This bracket hangs from a camera gimbal's yaw motor and carries the roll motor. Datum: where the gimbal's axes cross, z up, y rearward, mm.
- Yaw motor: mounting face at z 43, bracket below it. Roll motor: mounting face at y 37, bracket behind it. Each is 28 wide and 12 long, with a 5 lead bore and M2 threads at x ±8 for 6 mm screws.
- Yaw must stop at ±152° on a fixed screw head, 5.5 wide, z 52 to 55, 17.5 ahead of the axis. The plate above starts at z 55.
- Roll must stop at ±32°. The next link has lugs at radii 13 to 18, y 22 to 25; their facing flanks lie 42° either side of 215° (from +x towards +z).
- The camera sweeps radius 34 about y, ahead of y 21.
- Load: 0.1 kg at 23 m/s².
- 150 a year.

Two motor seats at right angles and two stop fingers make an awkward shape to mill. At 150 a year it is printed in PA12 powder, in one piece.

A bent link, 10 mm wide and 6 mm thick, joins two round pads of 28 mm. It passes above and behind the camera's sweep. The load of 2.3 N at 37 mm bends it to only 1.4 MPa. The pads are 6 mm thick too, but the screw holes are sunk to leave 3 mm, so a 6 mm screw enters the motor by 3 mm.

The yaw finger stands behind the motor and ends 0.5 mm under the plate. It spans 38°. With the screw head's 18° that leaves 304° of travel, or 152° each way.

The roll finger spans 20° in the 84° between the lugs, which gives 32° each way. Both fingers lie at radii 14.6 to 18 mm, 0.6 mm clear of the motors.

The part in CadQuery (millimetres):

```python
"""Yaw arm. One finger meets the stop screw's head under the plate, the other lies between the roll arm's lugs."""

from math import asin, cos, degrees, radians, sin
import cadquery as cq

ARM_Z = 330
CLEAR = {2: 2.4, 3: 3.4, 4: 4.5, 5: 5.5}
HEAD_ROOM = {2: 4.4, 3: 6, 4: 8}
PLATE_T, PLATE_GAP = 2, 50
FLOOR_Z = ARM_Z - PLATE_GAP / 2
BELLY_Z = FLOOR_Z - PLATE_T
EDGE = 0.5
DAMPER_L = 14
THIN_T = 2
GIMBAL_Z = BELLY_Z - DAMPER_L - THIN_T
DRIVE_D = 28
DRIVE_HALF = 6
DRIVE_BORE = 5
DRIVE_BOLT_R = 8
CAMERA_Z = 232
YAW_PAD = 6
YAW_KNEE = (17, 15)
LINK_T = 3
LINK_W = 10
ROLL_Y = 22
YAW_STOP = 152
STOP_RING, STOP_ARC, STOP_SCREW_R, ROLL_FINGER = (14.6, 18), 20, 17.5, 215  # lugs round each motor


def around(radius, angles):
    return [(radius * cos(radians(a)), radius * sin(radians(a))) for a in angles]


DRIVE_HOLES = around(DRIVE_BOLT_R, (0, 180))
DRIVE_L = 2 * DRIVE_HALF
YAW_SEAT = cq.Plane((0, 0, GIMBAL_Z - CAMERA_Z), (1, 0, 0), (0, 0, -1))
ROLL_SEAT = cq.Plane((0, ROLL_Y + LINK_T + DRIVE_L, 0), (1, 0, 0), (0, -1, 0))


def stop_lug(seat, angle, low, high, radii=STOP_RING, arc=STOP_ARC):
    """A piece of a ring round a motor, centred on an angle."""
    angles = (angle - arc / 2, angle, angle + arc / 2)
    near, far = around(radii[0], angles), around(radii[1], angles)
    return (
        cq.Workplane(seat)
        .workplane(offset=low)
        .moveTo(*near[0])
        .lineTo(*far[0])
        .threePointArc(far[1], far[2])
        .lineTo(*near[2])
        .threePointArc(near[1], near[0])
        .close()
        .extrude(high - low)
    )


ROOTED = (DRIVE_D / 2 - 1, STOP_RING[1])
HEADS = {("ISO4762", 3): (5.5, 3, 2.5)}

head = degrees(asin(HEADS["ISO4762", 3][0] / 2 / STOP_SCREW_R))
top, back = GIMBAL_Z - CAMERA_Z - DRIVE_L, ROLL_SEAT.origin.y
(outer, inner), under = YAW_KNEE, top - YAW_PAD
side = [(0, top), (back + YAW_PAD - outer, top), (back + YAW_PAD, top - outer), (back + YAW_PAD, 0), (back, 0), (back, under - inner), (back - inner, under), (0, under)]
arm = cq.Workplane("YZ").polyline(side).close().extrude(LINK_W / 2, both=True)

# The round pads that the gimbal motors are screwed to, drilled from the screw heads' side
for pad_face in (
    cq.Plane((0, 0, under), (1, 0, 0), (0, 0, -1)),
    cq.Plane((0, back + YAW_PAD, 0), (1, 0, 0), (0, 1, 0)),
):
    arm = arm.union(cq.Workplane(pad_face).circle(DRIVE_D / 2).extrude(-YAW_PAD))
    arm = (
        arm.copyWorkplane(cq.Workplane(pad_face))
        .pushPoints([(0, 0)])
        .hole(DRIVE_BORE, YAW_PAD)
        .pushPoints(DRIVE_HOLES)
        .cboreHole(CLEAR[2], HEAD_ROOM[2], YAW_PAD - LINK_T, YAW_PAD)  # sunk to leave LINK_T
    )

result = (
    arm.union(stop_lug(YAW_SEAT, -90, EDGE, DRIVE_L + LINK_T, arc=2 * (180 - YAW_STOP - head)))
    .union(stop_lug(ROLL_SEAT, ROLL_FINGER, -YAW_PAD, 0, ROOTED))
    .union(stop_lug(ROLL_SEAT, ROLL_FINGER, 0, DRIVE_L + LINK_T))
)
```
